This link joins shoulder (J2) and elbow (J3) of a 12 kg robot arm. Datum: J2 at x 0, J3 at x 610, axes along z; mm.

- J2 output: face 140 across at z 122, fourteen M10 on 100, at 24° to 336° from x in steps of 24°, an 8 pin hole at 0° on the same circle. Fixed case: 154 across to z 116, 183 to z 105.
- J3 output: face 94 across at z 76, twelve M8 on 76, at 26° to 334° from x in steps of 28°, a 6 pin hole at 0° on the same circle. Fixed case: 106 across to z 70, 133 to z 63.
- Fixed 120 seal rings enter from +z, to 187 at J2 and 137 at J3.
- Cables enter and leave along the axes; their middle clip must be reachable.
- Stop sleeves, 20 across, face −z: radius 114, 144° from x, z 90 at J2; radius 106, 160°, z 60 at J3.
- J2 zero pin, 8 across, enters from −z when the arm stands upright: radius 109, 4° from x.
- Peak torque: J2 1,500 N m, J3 612 N m; J2 stop 13 kN.
- IP67; light; 500 a year.

The link must be light, stiff and hollow for the cables, so it is a closed box cast in A356 with a sand core. The hubs' mouths and a hand hole support the core, and later serve fitting.

The walls are 11 mm. The box is slimmest 135 mm before J3, about 86 mm deep and 75 mm wide, I ≈ 2.4 × 10⁶ mm⁴. Even the full 1,500 N m there gives 1.5 × 10⁶ × 43 / (2.4 × 10⁶) = 27 MPa, so stiffness and casting decide the wall.

Each hub has a 16 mm web that sits on its reducer with a 4 mm pilot, and a pressed pin for clocking. The J2 screws go in from the far side: the mouth is 124 mm, and their washers reach 120 mm across. The same mouths carry 120 × 140 × 8 lip seals.

The hand hole, 112 × 38 mm, lies in a flat flank, with a recess for a sunk cover and its gasket. Bosses at both hubs hold the stop sleeves.

CAD program (build123d, mm):

```python
"""Upper arm."""

import functools
import math
from bisect import bisect
from collections import namedtuple
from itertools import accumulate
from build123d import *

X, Y, Z = Vector(1, 0, 0), Vector(0, 1, 0), Vector(0, 0, 1)
ARM_LENGTH, ARM_LEAN = 610, 43  # J2 to J3; it leans back by this angle
STOCK, DRAFT = 3, 1  # machining stock and draft of the castings
PRESS = 0.02  # a seat is this much smaller than the bearing or dowel that is pressed in
LEAD = 0.8  # lead-in of bores and spigots
EDGE = 0.4  # chamfer on the cut edges that a hand meets
PIN_SHANK = {3: 2.5, 4: 3, 6: 4, 8: 6}
MARK_D, MARK_DEPTH = 3, 5  # reamed zero holes, one on each side of a joint, for a gauge with two pins
GASKET_SEAT = 1.4
PITCH = {3: 0.5, 4: 0.7, 5: 0.8, 6: 1, 8: 1.25, 10: 1.5, 12: 1.75, 16: 2, 20: 2.5}
CLEAR = {3: 3.4, 4: 4.5, 5: 5.5, 6: 6.6, 8: 9, 10: 11, 16: 18, 20: 22}
HEAD = {3: (5.5, 2.5), 4: (7, 3), 5: (8.5, 4), 6: (10, 5), 8: (13, 6), 10: (16, 8), 12: (18, 10), 16: (24, 14), 20: (30, 17)}  # ISO 4762: head, key
WASHER = {5: (5.3, 10, 1), 8: (8.4, 16, 1.6), 10: (10.5, 20, 2), 16: (17, 30, 3), 20: (21, 37, 3)}  # ISO 7089
Reducer = namedtuple("Reducer", "d flange spigot back neck neck_top out face circle screw count out_circle out_screw out_angles dowel input_d input_top bore")
J2_GEAR = Reducer(183, 12, 152, 32, 154, 31, 140, 37, 169, 8, 16, 100, 10, range(24, 360, 24), 8, 26, 15, 26)
J3_GEAR = Reducer(133, 20, 110, 24, 106, 32, 94, 38, 123, 5, 16, 76, 8, range(26, 335, 28), 6, 20, 12, 20)
GASKET_BAND = 4.5  # of the flat covers, between opening and screws
BUFFER_SCREW = 8
SLEEVE_D = 20
SLEEVE_DEPTH = 24
BARREL_FAR = 85
SECTOR_CIRCLE, J2_ZERO_ANGLE, J2_ZERO_D = 218, 86, 8  # the zero hole at J2: a pin through the shoulder enters it when the arm stands upright; the angle then counts from the horizon
J2_BUFFER_R, J2_BUFFER_ANGLE, J2_BUFFER_Y = 114, -11, 90
ARM_PARTING, ARM_WALL = 124, 11
SHANK = [(0, -72, 80, 106, 184, 3.6), (80, -42, 94, 91, 185, 4.2), (140, -23, 97, 83, 182, 4.5), (225, -12, 99, 77, 175, 4.5), (310, -6, 92, 71, 164, 4.5),
         (395, -10, 77, 66, 154, 4.5), (475, -22, 64, 61, 146, 4.3), (545, -39, 61, 61, 142, 3.8), (610, -58, 60, 66, 141, 3.6)]
SHANK = [(*row, ARM_PARTING) for row in SHANK]
FLANK_Z, FLANK_SLOPE = 104, 4  # the flat near flank: its height at J2 and its fall toward J3
OVAL, OVAL_AT, OVAL_T, OVAL_RIM = (140, 66), (283, 43), 1.9, 14
HUB2_R, HUB2_NEAR, HUB2_FAR = 90, 107, 195
HUB3_R, HUB3_NEAR, HUB3_FAR = 75, 60, 145
WEB_T, HUB_MOUTH, HUB_SEAL, HUB_RELIEF = 16, 124, (120, 140, 8), 40
ARM_CLIP_Y, ARM_CLIP_DEPTH = -10, 69  # the harness clip behind the hand hole
J3_BUFFER_R, J3_BUFFER_ANGLE = 106, -27
CLIP_REACH = 21
DRUM_FAR = 38


def section(x, y0, y1, z0, z1, n, mid, slope):
    """The outline across X at x: y0 to y1 wide at height mid, z0 to z1 high. n: 2 an ellipse, 6 nearly square; (above, below). Both halves lean in from mid by slope."""
    y, half, edges = (y0 + y1) / 2, (y1 - y0) / 2, []
    for high, power in zip((z1 - mid, z0 - mid), n):
        lean = min(slope * abs(high), 0.6 * half)
        turns = [k * math.pi / 400 for k in range(401)]
        rise = [abs(math.sin(t)) ** (2 / power) if 0 < k < 400 else 0 for k, t in enumerate(turns)]
        fine = [Vector(x, y + (half - lean * r) * math.copysign(abs(math.cos(t)) ** (2 / power), math.cos(t)), mid + high * r) for t, r in zip(turns, rise)]
        run = [0, *accumulate((b - a).length for a, b in zip(fine, fine[1:]))]
        spots = [(bisect(run, s := run[-1] * k / 12) - 1, s) for k in range(1, 12)]
        points = [fine[0], *(fine[i] + (fine[i + 1] - fine[i]) * ((s - run[i]) / (run[i + 1] - run[i])) for i, s in spots), fine[-1]]
        ways = [Vector(0, -lean, way * high).normalized() * (run[-1] / 12) for way in (1, -1)]
        edges.append(Edge.make_spline(points, ways, parameters=list(range(13)), scale=False))
    return Wire(edges)


def even(rows, count=14):
    """Rows at even steps, on curves that pass through the given ones and never overshoot them."""
    flat = [(*r[:5], *(r[5] if isinstance(r[5], tuple) else (r[5], r[5])), r[6]) for r in rows]
    steps = [math.hypot(b[0] - a[0], max(abs(v - u) for u, v in zip(a[1:5], b[1:5]))) for a, b in zip(flat, flat[1:])]
    rates = [[(v - u) / h for u, v in zip(a, b)] for a, b, h in zip(flat, flat[1:], steps)]
    slopes = [rates[0], *([2 * p * q / (p + q) if p * q > 0 else 0 for p, q in zip(a, b)] for a, b in zip(rates, rates[1:])), rates[-1]]
    out = []
    for i in range(count):
        s, k = i * sum(steps) / (count - 1), 0
        while k < len(steps) - 1 and s > steps[k]:
            s, k = s - steps[k], k + 1
        t, h = s / steps[k], steps[k]
        r = [(1 + 2 * t) * (1 - t) ** 2 * a + t * (1 - t) ** 2 * h * p + t * t * (3 - 2 * t) * b + t * t * (t - 1) * h * q for a, b, p, q in zip(flat[k], flat[k + 1], slopes[k], slopes[k + 1])]
        out.append((*r[:5], (r[5], r[6]), r[7]))
    return out


def body(rows, wall=0, at=Plane.XY):
    """A smooth solid along X through rows (x, y0, y1, z0, z1, n, mid), with draft from mid. With wall: the room inside it."""
    def slope(rows, k, i):
        a, b = rows[max(k - 1, 0)], rows[min(k + 1, len(rows) - 1)]
        return (b[i] - a[i]) / (b[0] - a[0])

    rows = even([(r[0], *(r[i] + wall * math.hypot(1, slope(rows, k, i)) * (1 if i % 2 else -1) for i in range(1, 5)), *r[5:]) for k, r in enumerate(rows)])
    steep = [min(math.hypot(1, max(abs(slope(rows, k, 1)), abs(slope(rows, k, 2)))), 4) for k in range(len(rows))]
    return Solid.make_loft([at * section(*r, math.tan(math.radians(1.5 * DRAFT)) * s) for r, s in zip(rows, steep)])


Seat = namedtuple("Seat", "at way d height inner lead back", defaults=(0, 0, False))
Pocket = namedtuple("Pocket", "plane length width r height")
Rim = namedtuple("Rim", "plane outline inside", defaults=(False,))
Holes = namedtuple("Holes", "spots way d depth kind drilled pitch sink", defaults=("drill", 0, 0, None))


def facing(at, way):
    """The plane at a point that looks along way."""
    way = Vector(way).normalized()
    across = Y if abs(way.X) > 0.5 else X
    return Plane(at, x_dir=across - way * across.dot(way), z_dir=way)


def polar(r, angle, axis=Z):
    """A point at radius r about an axis; the angle counts from x (from y, about x) and rises toward z (toward y, about z)."""
    u, v = (X, Y) if abs(axis.Z) else (X, Z) if abs(axis.Y) else (Y, Z)
    return u * (r * math.cos(math.radians(angle))) + v * (r * math.sin(math.radians(angle)))


def circle(at, axis, d, angles):
    """Points on a bolt circle: at the given angles, or a count of them half a step off the axes."""
    angles = [(k + 0.5) * 360 / angles for k in range(angles)] if isinstance(angles, int) else angles
    return [Vector(at) + polar(d / 2, a, axis) for a in angles]


def corners(a, b, at=(0, 0)):
    return [(at[0] + i * a, at[1] + j * b) for i, j in ((1, 1), (-1, 1), (-1, -1), (1, -1))]


def on(plane, spots, z=0):
    return [plane.from_local_coords((*spot, z)) for spot in spots]


def tapped(spots, way, m, depth, through=False, pitch=None):
    pitch = pitch or PITCH[m]
    return Holes(spots, way, m, depth + (2 * pitch if through else 0), "tap", depth + (4 if through else 3) * pitch, pitch)


def blind(spots, way, m, depth):
    """Tapped holes with the shortest run-out, where a sealed wall is thin."""
    return Holes(spots, way, m, depth, "tap", round(depth + 1.6 * PITCH[m], 1), PITCH[m])


def clearance(spots, way, m, depth, sink=None):
    return Holes(spots, way, CLEAR[m], depth, sink=sink)


def reamed(spots, way, d, depth):
    return Holes(spots, way, d, depth, "ream", depth + 2)


def round_rim(at, way, d):
    return Rim(facing(at, way), Face(Wire.make_circle(d / 2)))


def beside_rim(rim, off, z=0):
    """A line that keeps "off" from a rim, on the side away from the metal, at height z over its face."""
    return rim.plane * rim.outline.outer_wire().offset_2d(-off if rim.inside else off, Kind.INTERSECTION).moved(Pos(0, 0, z))


def rod(at, way, d, length, end_d=None):
    """A cylinder, or a cone, from a point along way."""
    plane = facing(at, way)
    return Solid.make_cone(d / 2, end_d / 2, length, plane) if end_d else Solid.make_cylinder(d / 2, length, plane)


def turned(profile, at=(0, 0, 0), way=Z):
    """A solid of revolution from a closed profile of (diameter, height)."""
    plane = facing(at, way)
    outline = Wire.make_polygon([plane.from_local_coords((d / 2, 0, z)) for d, z in profile])
    return Solid.revolve(Face(outline), 360, Axis(plane.origin, plane.z_dir))


def slab(plane, length, width, r, height, taper=0):
    """A rounded rectangle, raised from a plane."""
    with BuildPart() as part:
        with BuildSketch(plane):
            SlotOverall(length, width) if 2 * r >= width else RectangleRounded(length, width, r)
        extrude(amount=height, taper=taper)
    return part.part


def boss(at, way, d, below, above):
    """A round boss that is widest at the parting, which passes through "at"."""
    lean = 2 * math.tan(math.radians(DRAFT))
    return turned([(0, -below), (d - lean * below, -below), (d, 0), (d - lean * above, above), (0, above)], at, way)


def rib(plane, length, width, r, below, above, edge=0):
    """A rounded rectangle that stands on both sides of the parting, with draft."""
    with BuildPart() as part:
        with BuildSketch(plane) as outline:
            RectangleRounded(length, width, r)
        extrude(outline.sketch, above, taper=DRAFT)
        extrude(outline.sketch, -below, taper=DRAFT)
        if edge:
            faces = part.faces().filter_by(plane).sort_by(Axis(plane.origin, plane.z_dir))
            fillet(faces[0].edges() + faces[-1].edges(), edge)
    return part.part


def core_d(holes):
    """The drill that goes before a tap or reamer."""
    return round(holes.d - (holes.pitch - 0.001 if holes.kind == "tap" else 0.2), 1)


def cutters(feature):
    """The solids that one feature takes away."""
    if isinstance(feature, Pocket):
        return [slab(*feature)]
    if isinstance(feature, Rim):
        cone = Solid.make_loft([beside_rim(feature, EDGE, -2 * EDGE), beside_rim(feature, -2 * EDGE, EDGE)], ruled=True)
        return [cone if feature.inside else Solid.extrude(Face(beside_rim(feature, 2 * EDGE, -2 * EDGE)), feature.plane.z_dir * 3 * EDGE) - cone]
    if isinstance(feature, Seat):
        d, h, lead = feature.d, feature.height, feature.lead
        mouth = [(d, lead - LEAD), (d + 2 * LEAD, lead), (d + 2 * LEAD, h)] if lead else [(d, h)]
        return [turned([(feature.inner, 0), (d, 0), *dict.fromkeys(mouth), (feature.inner, h)], feature.at, feature.way)]
    d, depth = feature.d, feature.depth
    core = core_d(feature)
    foot = [(0, -feature.drilled), (core, -feature.drilled), (core, -depth)] if feature.drilled else [(0, -depth)]
    top = [(d, 0), (feature.sink[0], 0), feature.sink, (0, feature.sink[1])] if feature.sink else [(d, 1), (0, 1)]
    return [turned([*foot, (d, -depth), *top], spot, feature.way) for spot in feature.spots]


def cut(*solids):
    add(list(solids), mode=Mode.SUBTRACT)


def machine(features):
    """Cuts seats, pockets, rims and holes into the part that is being built."""
    for feature in features:
        cut(*cutters(feature))


def egg(one, two):
    """The outline round two circles, each (x, radius)."""
    (x1, r1), (x2, r2) = sorted((one, two))
    turn = math.degrees(math.acos((r1 - r2) / (x2 - x1)))
    a, b, c, d = X * x1 + polar(r1, turn), X * x1 + polar(r1, -turn), X * x2 + polar(r2, -turn), X * x2 + polar(r2, turn)
    return Face(Wire([Edge.make_three_point_arc(a, X * (x1 - r1), b), Edge.make_line(b, c), Edge.make_three_point_arc(c, X * (x2 + r2), d), Edge.make_line(d, a)]))


def output_seat(gear, at, way, web, press=PRESS):
    """Screw holes and dowel hole of a link that sits on a reducer's output; way looks at the reducer."""
    return [clearance(circle(at, way, gear.out_circle, gear.out_angles), way, gear.out_screw, web + STOCK + 1),
            reamed(circle(at, way, gear.out_circle, [0]), way, PIN_SHANK[gear.dowel] - press, gear.dowel + 1)]


def stop_seat(at, way):
    """The bore that carries a stop's steel sleeve, and the thread under it."""
    depth = SLEEVE_DEPTH + 0.5
    floor = Vector(at) - way * depth
    return [Seat(floor, way, SLEEVE_D, depth, 0, depth), tapped([floor], way, BUFFER_SCREW, 13.5)]


def zero_hole(at, way):
    return Holes([Vector(at)], way, MARK_D, MARK_DEPTH, "ream")


def gasket_seat(plane, length, width, r):
    """The rebate for a flat cover's gasket, round an opening."""
    return Pocket(plane.offset(-GASKET_SEAT), length + 2 * GASKET_BAND, width + 2 * GASKET_BAND, r + GASKET_BAND, GASKET_SEAT)


def hub_rim(at, radius, z):
    """The edge of a hub's face at height z, where the draft has left it."""
    return round_rim(at + Z * z, Z * (z - ARM_PARTING), round(2 * radius + 1 - 2 * abs(z - ARM_PARTING) * math.tan(math.radians(DRAFT)), 1))


def hub_near(gear, at, radius, near, seat):
    """The stepped recess of a hub that sits on a reducer whose flange starts at z = seat."""
    face, over_heads, round_heads = seat + gear.face, seat + gear.flange + gear.screw + 2, gear.circle + HEAD[gear.screw][0] + 5
    recess = [Seat(at + Z * over_heads, -Z, round_heads, 8, gear.neck - 10)] if over_heads > near else []
    return [Seat(at + Z * near, -Z, max(2 * radius + 2, round_heads), 12, gear.neck - 10), *recess,
            Seat(at + Z * (seat + gear.neck_top + 2), -Z, gear.neck + 4, 12, gear.out - 10), Seat(at + Z * face, -Z, gear.out, gear.face - gear.neck_top - 2, HUB_RELIEF - 6, gear.face - gear.neck_top - 2),
            *output_seat(gear, at + Z * face, -Z, WEB_T)]


def hub_far(gear, at, radius, far, seat):
    return [Seat(at + Z * far, Z, 2 * radius + 2, STOCK + 1, HUB_MOUTH - 10), Seat(at + Z * (far - HUB_SEAL[2]), Z, HUB_SEAL[1], HUB_SEAL[2], HUB_MOUTH - 30, HUB_SEAL[2]),
            Seat(at + Z * (seat + gear.face + WEB_T), Z, gear.out_circle + WASHER[gear.out_screw][1] + 2, STOCK + 1, 26), hub_rim(at, radius, far)]


def in_arm(r, angle):
    """A point that lies at an angle above the horizon about a joint, in the arm's own axes."""
    return polar(r, 90 + ARM_LEAN - angle)


ARM_END = X * ARM_LENGTH
J2_BUFFER, J3_BUFFER = in_arm(J2_BUFFER_R, J2_BUFFER_ANGLE) + Z * J2_BUFFER_Y, ARM_END + in_arm(J3_BUFFER_R, J3_BUFFER_ANGLE) + Z * HUB3_NEAR
FLANK_WAY = Vector(-math.sin(math.radians(FLANK_SLOPE)), 0, -math.cos(math.radians(FLANK_SLOPE)))
FLANK = facing((*OVAL_AT, FLANK_Z - OVAL_AT[0] * math.tan(math.radians(FLANK_SLOPE))), FLANK_WAY)
OVAL_FACE, OVAL_HOLE = FLANK.offset(-OVAL_T - 1), (OVAL[0] - 2 * OVAL_RIM, OVAL[1] - 2 * OVAL_RIM, OVAL[1] / 2 - OVAL_RIM)
OVAL_SCREWS = [(side * (OVAL[0] / 2 - 5), 0) for side in (1, -1)] + corners(28, OVAL[1] / 2 - 5)
ARM_EARTH = Vector(0, -23, BARREL_FAR + J2_GEAR.face + WEB_T)
ARM_NEAR = [*hub_near(J2_GEAR, Vector(), HUB2_R, HUB2_NEAR, BARREL_FAR), *hub_near(J3_GEAR, ARM_END, HUB3_R, HUB3_NEAR, DRUM_FAR),
            Seat(J2_BUFFER, -Z, 44, STOCK + 1), Seat(J3_BUFFER, -Z, 42, STOCK + 1), hub_rim(ARM_END, HUB3_R, HUB3_NEAR)]
HUB_PORTS = [at + Z * (seat + gear.face + WEB_T + STOCK) for at, seat, gear in ((Vector(), BARREL_FAR, J2_GEAR), (ARM_END, DRUM_FAR, J3_GEAR))]
ARM_PORTS = [tapped(HUB_PORTS, Z, 8, WEB_T + STOCK, through=True, pitch=1)]
J2_ZERO = polar(SECTOR_CIRCLE / 2, 90 - J2_ZERO_ANGLE)
ARM_STOPS = [*stop_seat(J2_BUFFER, -Z), *stop_seat(J3_BUFFER, -Z), reamed([J2_ZERO + Z * (FLANK_Z - J2_ZERO.X * math.tan(math.radians(FLANK_SLOPE)))], -Z, J2_ZERO_D, 5)]
ARM_CLIP = Plane(FLANK.origin + Y * ARM_CLIP_Y - FLANK_WAY * ARM_CLIP_DEPTH, x_dir=-FLANK.x_dir, z_dir=FLANK_WAY)
ARM_CLIP_SCREW = ARM_CLIP.from_local_coords((0, CLIP_REACH, 0))
ARM_JIG = [zero_hole(ARM_END + Vector(0, 0.5 - HUB3_R, HUB3_NEAR + 10), -Y), blind([ARM_CLIP_SCREW], FLANK_WAY, 4, 8)]
ARM_FAR = [*hub_far(J2_GEAR, Vector(), HUB2_R, HUB2_FAR, BARREL_FAR), *hub_far(J3_GEAR, ARM_END, HUB3_R, HUB3_FAR, DRUM_FAR), tapped([ARM_EARTH], Z, 4, 7.5)]
OVAL_RECESS = (OVAL[0] + 3, OVAL[1] + 3, OVAL[1] / 2 + 1.5)
ARM_OVAL = [Pocket(OVAL_FACE, *OVAL_RECESS, OVAL_T + 2), gasket_seat(OVAL_FACE, *OVAL_HOLE), blind(on(OVAL_FACE, OVAL_SCREWS), FLANK_WAY, 4, 7.3),
            Rim(FLANK, egg(*((side * (OVAL[0] - OVAL[1]) / 2, OVAL_RECESS[2]) for side in (1, -1))), inside=True)]


@functools.cache
def arm_outer():
    """The upper arm as cast, parted square to its joints."""
    parting = Z * ARM_PARTING
    with BuildPart() as part:
        add(body(SHANK))
        cut(slab(FLANK, 900, 400, 10, 60))
        for at, r, near, far, gear, seat in ((Vector(), HUB2_R, HUB2_NEAR, HUB2_FAR, J2_GEAR, BARREL_FAR), (ARM_END, HUB3_R, HUB3_NEAR, HUB3_FAR, J3_GEAR, DRUM_FAR)):
            add(boss(at + parting, Z, 2 * r + 1, ARM_PARTING - near + STOCK, far + STOCK - ARM_PARTING))
            step, floor = seat + gear.neck_top - 1, seat + gear.face - STOCK
            cut(turned([(0, floor + STOCK + 1.5), (HUB_RELIEF - 4, floor + STOCK + 1.5), (HUB_RELIEF + 2, floor), (gear.out - 8, floor), (gear.out - 6, step), (gear.neck - 4, step), (gear.neck, near - 20), (0, near - 20)], at))
        lug = in_arm(1, J2_BUFFER_ANGLE)
        add(boss(lug * J2_BUFFER_R + parting, Z, 40, ARM_PARTING - J2_BUFFER_Y + STOCK, 45))
        add(rib(Plane(lug * (J2_BUFFER_R - 14) + parting, x_dir=lug, z_dir=Z), 34, 37, 3, ARM_PARTING - HUB2_NEAR - 1, 43))
        add(rod(J3_BUFFER - Z * STOCK, Z, 35, 24, 38))
    return part.part


@functools.cache
def arm_room():
    """The upper arm's core, with prints at both hubs and the hand hole."""
    with BuildPart() as part:
        add(body(SHANK, ARM_WALL))
        cut(slab(FLANK.offset(-ARM_WALL), 900, 400, 10, 60), rod(J3_BUFFER, Z, 34, 47, 22), slab(FLANK.offset(-ARM_WALL - 3), *OVAL, OVAL[1], 6),
            rod(ARM_CLIP_SCREW, -FLANK_WAY, 16, 10, 20))
        for (at, r, far, solid), port in zip(((Vector(), HUB2_R, HUB2_FAR, J2_GEAR.d + 18), (ARM_END, HUB3_R, HUB3_FAR, 2 * HUB3_R - 4)), HUB_PORTS):
            web = port.Z
            cut(rod(at + Z * (web + 1), -Z, solid, 90))
            inner = 2 * (r - ARM_WALL)
            add(turned([(0, web), (inner - 10, web), (inner, web + 5), (inner, far - 17), (HUB_MOUTH, far - 11), (HUB_MOUTH, far + 35), (0, far + 35)], at))
        add(slab(FLANK.offset(-25), *OVAL_HOLE, 50))
    return part.part


with BuildPart() as part:
    add(arm_outer())
    cut(arm_room())
    machine(ARM_PORTS + ARM_NEAR + ARM_FAR + ARM_OVAL + ARM_STOPS + ARM_JIG)

result = part.part
```
